This piece joins a robot's upper arm tube to the joint at either end. With the joint's connecting face as z = 0, the tube is 86 mm across, starts at z = 7 and is bored to 79 mm for 26 mm. On the other side the joint offers a 92 mm centring bore 5 mm deep, ten M4 threads 9 mm deep on a 101 mm circle, at 30° steps with none at 0° and 180°, and an M3 set screw that enters radially at 0° and z = −2.7, with its tip at radius 42. The joint is 116 mm across, and nothing may stand outside it; the M4 screws are reached from beside the tube. A wiring loom with a ten-pole plug passes through the middle. The worst bending is 250 N m, the most that a joint's brake and gear hold before the brake slips. The arm works indoors with steam and splashes, and 6,000 are needed a year.

The bending has to pass from a thin tube into ten screws. A spigot 78.7 mm across and 25 mm long, bonded with a 0.15 mm glue line, does the first half. Less its end chamfer, the glue sees 250,000 / (π × 39.35² × 24) = 2.1 MPa, so no weld has to soften the tube.

The piece is turned from 6061-T6 hollow bar, which leaves little to bore out for the 70 mm passage. Pilot and spigot can be turned true to each other. The pilot is 91.92 mm across and 4 mm deep, so it can't bottom in its bore.

The flange is 4 mm thick, and an M4 × 12 screw gets 8 mm of thread. The collar between flange and tube is 89 mm across; with its 1.5 mm fillet it ends 1 mm short of the 7 mm screw heads. A 3.1 mm slot in the pilot, open at the front, takes the set screw, which clocks the tube.

CAD program (FreeCAD, mm):

```python
"""Upper tube flange."""

import math
import FreeCAD as App
import Part
from FreeCAD import Vector


class Joint:
    """What both sizes share."""
    pilot_depth, pilot_play, side_screw_z, side_slot = 4, 0.04, 2.7, 3.1

    def __init__(self):
        self.side_slot_r = self.r - 16.5


class Large(Joint):
    r = 58
    # connection: five M4 to a side
    bolt, bolt_r, bolts = 4, 50.5, (30, 60, 90, 120, 150, 210, 240, 270, 300, 330)
    pilot_r = 46


LARGE = Large()
UPPER_R, UPPER_WALL, UPPER_FLANGE, UPPER_COLLAR, UPPER_COLLAR_R, UPPER_SPIGOT = 43, 4, 4, 7, 44.5, 25
BOND = 0.15
SKIM = 0.5
UPPER_SEAT_R = UPPER_R - UPPER_WALL + SKIM


def half_section(*corners):
    """Half section through square corners (r, z). A third number chamfers that corner, or rounds it if negative."""
    points = [Vector(c[0], 0, c[1]) for c in corners]
    ends = []
    for i, corner in enumerate(corners):
        p = points[i]
        size = abs(corner[2]) if len(corner) > 2 else 0
        a = p + (points[i - 1] - p).normalize() * size
        b = p + (points[(i + 1) % len(points)] - p).normalize() * size
        ends.append((a, b))
    edges = []
    for i, corner in enumerate(corners):
        a, b = ends[i]
        edges.append(Part.LineSegment(ends[i - 1][1], a).toShape())
        if len(corner) > 2 and corner[2] > 0:
            edges.append(Part.LineSegment(a, b).toShape())
        elif len(corner) > 2:
            center = a + b - points[i]
            middle = center + (points[i] - center).normalize() * -corner[2]
            edges.append(Part.Arc(a, middle, b).toShape())
    return Part.Face(Part.Wire(edges))


def around(r, angles):
    """Places on a circle."""
    return [Vector(r * math.cos(math.radians(a)), r * math.sin(math.radians(a)), 0) for a in angles]


def side_slot(s):
    r, top = s.side_slot / 2, -s.side_screw_z + s.side_slot / 2
    inner, outer = s.side_slot_r, s.pilot_r
    slot = Part.Wire([
        Part.LineSegment(Vector(inner, -r, top), Vector(outer, -r, top)).toShape(),
        Part.Arc(Vector(outer, -r, top), Vector(outer + r, 0, top), Vector(outer, r, top)).toShape(),
        Part.LineSegment(Vector(outer, r, top), Vector(inner, r, top)).toShape(),
        Part.Arc(Vector(inner, r, top), Vector(inner - r, 0, top), Vector(inner, -r, top)).toShape(),
    ])
    return Part.Face(slot).extrude(Vector(0, 0, -s.pilot_depth))


s, spigot, end = LARGE, UPPER_SEAT_R - BOND, UPPER_COLLAR + UPPER_SPIGOT  # bonded spigot
pilot, bore = s.pilot_r - s.pilot_play, UPPER_R - 2 * UPPER_WALL
profile = half_section((bore, -s.pilot_depth, 1), (pilot, -s.pilot_depth, 0.5), (pilot, 0), (s.r, 0, 0.3), (s.r, UPPER_FLANGE, 1), (UPPER_COLLAR_R, UPPER_FLANGE, -1.5),
                       (UPPER_COLLAR_R, UPPER_COLLAR, 1), (spigot, UPPER_COLLAR), (spigot, end, 1), (bore, end, 0.5))
piece = profile.revolve(Vector(0, 0, 0), Vector(0, 0, 1), 360)
for place in around(s.bolt_r, s.bolts):
    piece = piece.cut(Part.makeCylinder(s.bolt / 2 + 0.25, UPPER_FLANGE, place))
piece = piece.cut(side_slot(s))

result = piece
Part.show(result)
```
